- Soft tread for the two wheels of a hand-pulled caddy that stores a pool robot. 40,000 a year.
- Datum: the wheel's middle plane, outward positive.
- The rim is 134 mm across at -13 mm and tapers to 133.3 mm at +15 mm. A flange 138 mm across stands from -15 to -13 mm.
- The axle's centre is 89 mm above the ground.
- The caddy's base comes within 20 mm of the middle plane on the inner side.
- Load: 16 kg on two wheels when tilted, so about 80 N each, at walking pace over paving and lawn.
- It stands outdoors, in sun and pool splashes.

The axle's height fixes the outside at 178 mm. Over the 134 mm rim that leaves 22 mm of tyre, far more than a tread needs. In solid rubber it would be heavy, so I mould it in EVA foam, which is light and gives over joints in the paving.

The bore is moulded at 130 mm and stretched on by about 3 %, so it grips without glue. The stretch also swells the outside from the moulded 178 mm to about 181 mm, so the axle stands about 1.5 mm high until the load presses the foam down. Over the 290 mm to the caddy's foot that is a tilt of 0.3°, which does no harm. Beside the rim's flange the bore steps out to 138 mm, so the tyre covers the flange, which stops it from moving inward. Outward only the grip holds it, and EVA foam slackens with heat and time: heat-aged tyres have still to be tried in tight turns under full load.

The tread is 36 mm wide, to spread 80 N on grass, and stays 2 mm clear of the base. Each shoulder has 40 grooves, 3.2 mm wide and little more than 1 mm deep. They stop short of the crown, where a plain band about 6 mm wide takes the mould's parting line.

The model, in CadQuery:

```python
"""Caddy tyre."""

import math
import cadquery as cq

CADDY_R = 89
CADDY_RIM = 67
CADDY_W = 36

SIDE = "XZ"  # side profiles: x, z; its own z runs to -Y


def outline(corners):
    """The sketch through corners (x, y, radius), from a sharp first corner."""
    sketch = cq.Workplane(SIDE).moveTo(*corners[0])
    for before, corner, after in zip(corners, corners[1:], corners[2:] + corners[:1]):
        if len(corner) == 2:
            sketch = sketch.lineTo(*corner)
            continue
        p, radius = cq.Vector(*corner[:2]), corner[2]
        a = (p - cq.Vector(*before[:2])).normalized()
        b = (cq.Vector(*after[:2]) - p).normalized()
        turn = a.getAngle(b)
        reach = radius * math.tan(turn / 2)
        start = p - a * reach
        middle = p + (b - a).normalized() * (radius / math.cos(turn / 2) - radius)
        end = p + b * reach
        sketch = sketch.lineTo(start.x, start.y).threePointArc((middle.x, middle.y), (end.x, end.y))
    return sketch.close()


r, half = CADDY_R, CADDY_W / 2

tyre = outline([
    (CADDY_RIM - 2, -13),
    (CADDY_RIM + 2, -13),
    (CADDY_RIM + 2.5, -half, 1),
    (r - 1, -half, 13),
    (r, 0),
    (r - 1, half, 13),
    (CADDY_RIM + 1.5, half, 1),
    (CADDY_RIM - 2, 15),
]).revolve(360, (0, 0, 0), (0, 1, 0))  # it is stretched on

groove = outline([
    (r - 14, half + 2),
    (r - 12, half - 1.2),
    (r - 1.8, half - 1.2, 12),
    (r - 1.6, 4),
    (r + 2, 2),
    (r + 2, half + 2),
]).extrude(1.6, both=True)

grooves = cq.Compound.makeCompound([
    groove.rotate((0, 0, 0), (1, 0, 0), turn).rotate((0, 0, 0), (0, 0, 1), 9 * k).val()
    for k in range(40)
    for turn in (0, 180)
])

result = tyre.cut(cq.Workplane(obj=grooves))
```
